The trip bar of a circuit breaker, a phenolic moulding 6 mm in diameter with a 6.8 mm hub, needs a hard edge that blocks a steel latch and lets it go when the bar has turned about 6°. The latch is 2 mm thick, hardened to 50 HRC, and presses with up to 30 N straight toward the bar's axis at a radius of 9.2 mm; once free, its corner swings in over the edge to 4.3 mm from the axis, and the bar should then be able to turn back until its edge meets the latch's underside, about 6° short of rest. Little force is available to turn the bar, so the latch's pressure must not add to the effort except by friction, and 100,000 breakers a year take one each.

Phenolic would chip where a hard latch bears on a 1 mm edge, so the edge is a steel insert with the bar moulded round it. It is a plain prism 5 mm wide, pressed from powder across its outline, sintered and hardened to 55 HRC. The width covers the 2 mm latch with 1.5 mm to spare on each side.

The face is 1 mm high, and both its ends lie 9.2 mm from the bar's axis. The latch's push therefore goes through the axis, and the face slides away without lifting the latch. Only friction resists: 30 x 0.21 x 9.2 = 58 N mm. One millimetre at that radius is 6° of turn.

Behind the tip the top drops by 1.5 mm, which makes room for the latch's corner when it has swung in. At the other end the tail widens from about 1.7 to 2.6 mm, a dovetail that cannot pull out of the moulding.

The part in FreeCAD (millimetres):

```python
"""Catch."""

import math

import FreeCAD as App
import Part
from FreeCAD import Vector

CATCH = 9.2
CATCH_W = 5
CATCH_BITE = 1
CATCH_SLANT = 20


def shifted(origin, offset, angle=0):
    """The point at an offset from the origin, the offset turned by the angle."""
    return tuple(Vector(*origin) + App.Rotation(Vector(0, 0, 1), angle).multVec(Vector(*offset)))[:2]


CATCH_OUTLINE = [(-1, -1.3, 0.3), (1, -1, 1), (4, -2.2, 2), (*shifted((0, 0), (CATCH - 0.2, 0), -CATCH_SLANT), 0.3), (CATCH, 0), ((CATCH**2 - CATCH_BITE**2) ** 0.5, CATCH_BITE),
                 (CATCH - 1.2, CATCH_BITE - 0.3), (CATCH - 2.7, -0.5, 1), (3.8, -0.5, 2), (1, 0.7, 1), (-1, 1.3, 0.3)]


def outline(corners):
    """A polygon with its corners rounded."""
    points = [Vector(*corner[:2]) for corner in corners]
    bends = []  # the points where each corner starts and ends, with the arc's middle between
    for i, (x, y, *radius) in enumerate(corners):
        point = points[i]
        if not radius:
            bends.append([point])
            continue
        before = (points[i - 1] - point).normalize()
        after = (points[(i + 1) % len(points)] - point).normalize()
        half = before.getAngle(after) / 2
        inward = (before + after).normalize()
        reach = radius[0] / math.tan(half)
        middle = point + inward * (radius[0] / math.sin(half) - radius[0])
        bends.append([point + before * reach, middle, point + after * reach])

    edges = []
    for i, bend in enumerate(bends):
        edges.append(Part.LineSegment(bends[i - 1][-1], bend[0]).toShape())
        if len(bend) == 3:
            edges.append(Part.Arc(*bend).toShape())
    return Part.Face(Part.Wire(edges))


corners = CATCH_OUTLINE
thickness = CATCH_W

piece = outline(corners).extrude(Vector(0, 0, thickness))
piece.translate(Vector(0, 0, -thickness / 2))

result = piece
Part.show(result)
```
